The upper body of a pool cleaner tilts 30° each way about a fore-and-aft axis. This part holds the axis's rear end on the base. Distances run rearward from the flange on the body's end, in mm.

- The body's journal, in acetal, is 20.1 to 20.3 across. It starts at 2.2 behind the flange and ends at 11.9. A shoulder of radius 12.3 stands in front of it.
- The flange has radius 28.3 and turns with the body.
- The base's floor lies 31.5 below the axis. It has 3.9 mm holes 31 to each side, 4.5 behind the flange, each in a ring of 7.3 bore and 2.5 height.
- A domed cap, 39 across, closes the rear. Its central 7 mm boss seats 18 behind the flange and takes a 3.5 mm screw from the front.
- Covers stand about 29 to each side, just below the axis.
- A soft tab at the tail of the body's wing, 14 wide, swings over the ring, 29 above the axis, from the flange to 9 behind it. The ring keeps it from dropping out of its notch.
- Lifting the cleaner loads the journal with 65 N upward.
- Wet, chlorinated, sunny; 40,000 a year.

A 65 N load on a 20 mm journal over some 8 mm of length is only 0.4 MPa, so the bearing can be moulded into the ring and needs no bush. ASA runs well enough against acetal at this pressure and stands the sun.

The bearing's bore leaves about 0.17 mm a side. Its front face stops 0.3 mm from the journal's shoulder. A 2.5 mm web behind it carries the cap, whose screw goes in through the bearing before the ring meets the body.

The outside is a shell, 57 mm across at its widest, that narrows to 47 mm at the rear and passes between the covers. Two 7 mm feet reach down to the base's rings, braced to the shell by 2.5 mm webs. Each has a cored hole for a tapping screw and takes about 33 N. Six small pips stand round the outside.

The injection mould opens along the axis, and one slide draws both screw holes.

The model, in CadQuery:

```python
"""Hub ring. About the tilt axis, with z forward and y down; the rear face of the body's flange is at z = -24.5."""

import math
import cadquery as cq

WALL = 2.5
PLAY = 0.15  # a side, in running fits
AXIS_Z = 52  # the tilt axis runs fore and aft at this height
PILOT_R = 1.4
CLEAR_R = 1.95
BOSS_R = 3.5
ROOT_Z = 18  # height of the underside of the base's floor
FLOOR_Z = ROOT_Z + WALL
BARREL_R = 28.5
HUB_SCREW = (31, -29)
STUB_R = 10
HUB_Y = -25
HUB_L = 24
HUB_LIP_R = 23.5
HUB_WEB = -40
HUB_PIPS = 6


def tan(degrees):
    return math.tan(math.radians(degrees))


def turned(*profile):
    """The solid of a profile of (radius, height) about the z axis."""
    return cq.Workplane("XZ").polyline(profile).close().revolve(360, (0, 0, 0), (0, 1, 0))


def pilot(start, length):
    """The cored hole for a tapping screw that enters at start."""
    r = PILOT_R + 0.05
    return cq.Solid.makeCone(r, r - length * tan(0.7), length, cq.Vector(*start), cq.Vector(0, -1, 0))


def hub_cone():
    """The hub ring's outside, about the tilt axis."""
    return (
        cq.Workplane("XZ")
        .moveTo(BARREL_R - 0.2, HUB_Y)
        .threePointArc((BARREL_R, HUB_SCREW[1]), (HUB_LIP_R, HUB_Y - HUB_L))
        .lineTo(0, HUB_Y - HUB_L)
        .lineTo(0, HUB_Y)
        .close()
        .revolve(360, (0, 0, 0), (0, 1, 0))
    )


back, drop = HUB_Y - HUB_L, AXIS_Z - FLOOR_Z
pip = (
    turned((0, back + 3), (1.5, back + 3), (1.7, back + 12.5), (0, back + 12.5))
    .faces("<Z")
    .edges()
    .fillet(1.2)
    .translate((25.7, 0, 0))
)

ring = hub_cone()
for k in range(HUB_PIPS):
    ring = ring.union(pip.rotate((0, 0, 0), (0, 0, 1), k * 360 / HUB_PIPS))

for side in (1, -1):  # feet
    x = side * HUB_SCREW[0]
    place = (x, drop, HUB_SCREW[1])
    foot = cq.Workplane("XZ", origin=place).circle(BOSS_R).extrude(12.5)
    rib = (
        cq.Workplane("XY", origin=(0, 0, HUB_SCREW[1] - 1.25))
        .polyline([(side * 15, 22), (x, drop - 2), (x, drop - 11.5), (side * 26, 7)])
        .close()
        .extrude(2.5)
    )
    ring = ring.union(foot).union(rib).cut(pilot(place, 10.5))

inside = (
    turned((0, HUB_WEB), (23.8, HUB_WEB), (BARREL_R - 2.2, HUB_Y), (0, HUB_Y))
    .faces("<Z")
    .edges()
    .fillet(1)
)
recess = turned(
    (0, back),
    (HUB_LIP_R - 1.8, back),
    (HUB_LIP_R - 2, HUB_WEB - WALL),
    (0, HUB_WEB - WALL),
)
ring = ring.cut(inside).cut(recess)

# rear bearing
bearing_r, bearing_end = STUB_R + 2.6, HUB_Y - 2
bearing = turned(
    (0, HUB_WEB),
    (bearing_r, HUB_WEB),
    (bearing_r - (bearing_end - HUB_WEB) * tan(1), bearing_end),
    (0, bearing_end),
)
bore = (
    turned(
        (0, back),
        (CLEAR_R, back),
        (CLEAR_R, HUB_WEB),
        (STUB_R + PLAY, HUB_WEB),
        (STUB_R + PLAY + 0.15, HUB_Y - 2.5),
        (STUB_R + 0.8, bearing_end),
        (0, bearing_end),
    )
    .edges("%CIRCLE")
    .edges(cq.selectors.RadiusNthSelector(1))
    .fillet(0.8)
)
result = ring.union(bearing).cut(bore)
```
